This panel closes the back of a small clockwork figure's sheet-metal torso. It goes on last, after the mechanism has been oiled. Datum: middle of the waist, on the plane that the panel rests on.

- It rests on a flange along each side, on a lip at the top and on a band that covers the lowest 3 mm. All lie in the datum plane.
- The sides' outer faces are at x = ±22, and their rounded edges start at ±21.35. The shoulder slope starts 41.9 above the waist.
- Four tabs of the sides, 2.2 wide and 0.25 thick, stand out of the plane at x = ±18.95, at heights 7 and 35.6. They are folded toward the middle.
- Two plate edges at x = ±6.25 stand 0.4 behind the plane, both at least from height 7 to 19.
- A hand grips the torso with 30 N; no dent may stay.
- Dry indoor use; 30,000 a year.

The neighbours already offer one flat seat all round, so the panel can stay flat. Flanges of its own would add bends and get in the way of a piece that is laid on last. I blank it from 0.25 mm DC01, with outline and slots in one stroke, so the slots keep their place to the edges.

It is 42.7 mm wide, which takes it just to where the sides' edges begin to round. At 41.5 mm high it stops 0.4 short of the shoulder slope. Corners are rounded to 0.5.

The four slots are 0.6 × 2.5 mm. That gives a 2.2 mm tab 0.3 of play along its width, and lets all four enter together.

Sheet this thin can't carry 30 N across the open middle. Between heights 7 and 19 it gives by 0.4 mm and then lands on the two plate edges behind it. From there up to the lip, the model still has nothing that is sure to stop it at 0.4. Whether it springs back fully has to be tried, with the 30 N pressed on both parts. Its cut edges are not folded over. They lie bare under the hand that grips the torso, and a burr there could cut it. So each blank is brushed free of burrs, and laid on with its burr side inward. The panel would fit either way round, so the blanks are kept one way up from the press to the fitting.

The model, in CadQuery:

```python
"""Torso back."""

import cadquery as cq

TIN = 0.25
FOLD_R = 0.4
TAB_W = 2.2
SLOT_W = 0.6
SLOT_PLAY = 0.3
TORSO_W = 44
WAIST_Z = 24
TOP_Z = 68.5
BEVEL_Z = 2.6
FLANGE_W = 2.8
CLIP_ZS = (31, 45.3, 59.6)
REAR_CLIP_ZS = CLIP_ZS[::2]
FOLD = FOLD_R + TIN

BACK_H = TOP_Z - BEVEL_Z - WAIST_Z - 0.4

# A flat panel that goes on last. It lies on the sides' rear flanges, the deck's lip and the hip, and four tabs are clinched over it
# Its edges are bare to the hand: brushed free of burrs, and laid on with the burr side inward
x = TORSO_W / 2 - FLANGE_W - SLOT_W / 2 + 0.05
slots = (
    cq.Workplane("XY")
    .pushPoints([(hand * x, z - WAIST_Z) for hand in (-1, 1) for z in REAR_CLIP_ZS])
    .rect(SLOT_W, TAB_W + SLOT_PLAY)
    .extrude(TIN)
    .edges("|Z")
    .fillet(0.15)
)
back = (
    cq.Workplane("XY")
    .box(TORSO_W - 2 * FOLD, BACK_H, TIN, centered=(True, False, False))
    .edges("|Z")
    .fillet(0.5)
    .cut(slots)
)

result = back
```
